Two brush halves meet in the middle of a pool robot's nose. One straight support runs through both of them and through the wheels beside them, and ties the side covers together.

- The covers' seats face each other 366 mm apart, in sockets 8.6 across.
- At each end an M4 × 10 screw comes through 2.5 mm of cover.
- Brushes and wheels turn on it at up to 90 rpm. Their bores are 8.3, tightest 14.5 and 150.5 from the middle.
- Each track pulls its wheel rearward with up to 149 N when its drive is at the limit; take it all at 150.5.
- Chlorinated water is the only lubricant.
- 30,000 a year.

Bores of 8.3 leave a rod of 8 with 0.3 of play, enough for water to get in and lubricate. The question is whether 8 mm is strong enough. With 149 N acting 32.5 from the seat, the bending moment is 4,840 N mm and the stress 96 MPa. 316 stainless carries twice that, and it resists the chlorine.

Bright bar already has the diameter and the surface a plain bearing wants, so I leave the outside alone. The lathe only cuts it to 366, chamfers the ends by 0.5 so that it threads through the bores, and taps both ends.

Of each M4 screw, 7.5 mm enters the rod. I thread 11 deep and drill to 14, so the screw pulls the cover tight before it runs out of thread. Both ends are alike, and the rod can go in either way.

CAD program (CadQuery, mm):

```python
"""Front rod."""

import cadquery as cq

END_TAP, END_DRILL = 11, 14  # M4 in the rod's ends: depths of thread and drill
ROD_D = 8
COVER_SEAT = 183  # where the rod ends, from its middle

rod = (
    cq.Workplane("XY")
    .cylinder(2 * COVER_SEAT, ROD_D / 2)
    .edges("%CIRCLE")
    .chamfer(0.5)
)

# An M4 hole in each end; threads are drawn at the major diameter.
for end in (">Z", "<Z"):
    rod = rod.faces(end).workplane().cboreHole(3.3, 4, END_TAP, depth=END_DRILL)

result = rod
```
